- Job: carries the printed legends for the controls on a hydraulic station's top panel.
- Datum: the panel's middle; x right, y away from the operator. The panel is 239.5 mm wide, painted steel, flat from y = −150 to 150.
- Pressure knob: a rubber grommet, 29 mm across, in a 23 mm hole at (−72.25, −123). It can grip panel and label together.
- Release valve at (42.75, −70): a 34 mm steel washer, which must be clamped on the panel itself.
- Lever slot: 18 x 102 mm, along y, centred at (−56.25, 79.75). Its three positions need legends beside it.
- Gauge flange: 130 mm in diameter at (45.75, 80.5).
- Panel screws: 11 mm heads at (±100.5, ±150).
- Rain, oil and gloved hands.
- 1,200 a year.

One film covers all the legends, so nothing has to be aligned label by label. It is 0.3 mm self-adhesive PET, which stands oil and water, cut with a steel-rule die.

The main field is 200 mm wide and starts at y = −139, 5.5 mm behind the front screws' heads. On the left it ends at y = 28, just before the lever slot, and on the right at y = 18. Between slot and gauge a strip about 24 mm wide runs on to y = 141, and names the lever's positions where the hand is.

Round the gauge the edge follows an arc of 67.5 mm radius, at least 1.5 mm outside the flange. The release valve gets a 35 mm hole, so its washer bears on steel; film under it would creep, and the nut would loosen. At the knob the hole is 23 mm like the panel's, and the grommet holds the film's edge down.

The field's outer corners are rounded to 8 mm, because sharp ones peel first.

CAD program (FreeCAD, mm):

```python
"""Label. The legend film, without its print; origin at the panel's middle."""

import FreeCAD as App
import Part
from FreeCAD import Vector

RIGHT_X = 110.25
LABEL_T, LABEL_CORNER = 0.3, 8
LABEL_LEFT, LABEL_RIGHT, LABEL_FRONT, LABEL_REAR, LABEL_STEP = 9, 209, -139, 28, 18
LEGEND_LEFT, LEGEND_RIGHT, LEGEND_REAR = 65, 89, 141  # the strip beside the lever
GAUGE_X = 156
GAUGE_Y = 80.5
GAUGE_FLANGE = 130
GROMMET_HOLE = 23
PACK_X = 38
REG_Y = -123
RELEASE_X = 153
RELEASE_Y = -70
PANEL_WASHER_D = 34


def upright_edges(shape):
    return [e for e in shape.Edges if abs(e.CenterOfMass.z - LABEL_T / 2) < 0.01]


def hole(x, y, radius):
    return Part.makeCylinder(radius, LABEL_T + 2, Vector(x, y, -1))


points = [(LABEL_LEFT, LABEL_FRONT), (LABEL_RIGHT, LABEL_FRONT), (LABEL_RIGHT, LABEL_STEP), (GAUGE_X, LABEL_STEP), (GAUGE_X, GAUGE_Y), (LEGEND_RIGHT, GAUGE_Y),
          (LEGEND_RIGHT, LEGEND_REAR), (LEGEND_LEFT, LEGEND_REAR), (LEGEND_LEFT, LABEL_REAR), (LABEL_LEFT, LABEL_REAR)]
outline = Part.makePolygon([Vector(x, y, 0) for x, y in points + points[:1]])
film = Part.Face(outline).extrude(Vector(0, 0, LABEL_T))

film = film.makeFillet(LABEL_CORNER, [e for e in upright_edges(film)
                                      if e.CenterOfMass.y < LABEL_REAR + 0.01 and abs(e.CenterOfMass.x - GAUGE_X) > 0.01])
film = film.makeFillet(2, [e for e in upright_edges(film) if abs(e.CenterOfMass.y - LEGEND_REAR) < 0.01])

film = film.cut(hole(GAUGE_X, GAUGE_Y + 1, GAUGE_FLANGE / 2 + 2.5))
film = film.cut(hole(PACK_X, REG_Y, GROMMET_HOLE / 2))
film = film.cut(hole(RELEASE_X, RELEASE_Y, PANEL_WASHER_D / 2 + 0.5))

result = film.translated(Vector(-RIGHT_X, 0, 0))
Part.show(result)
```
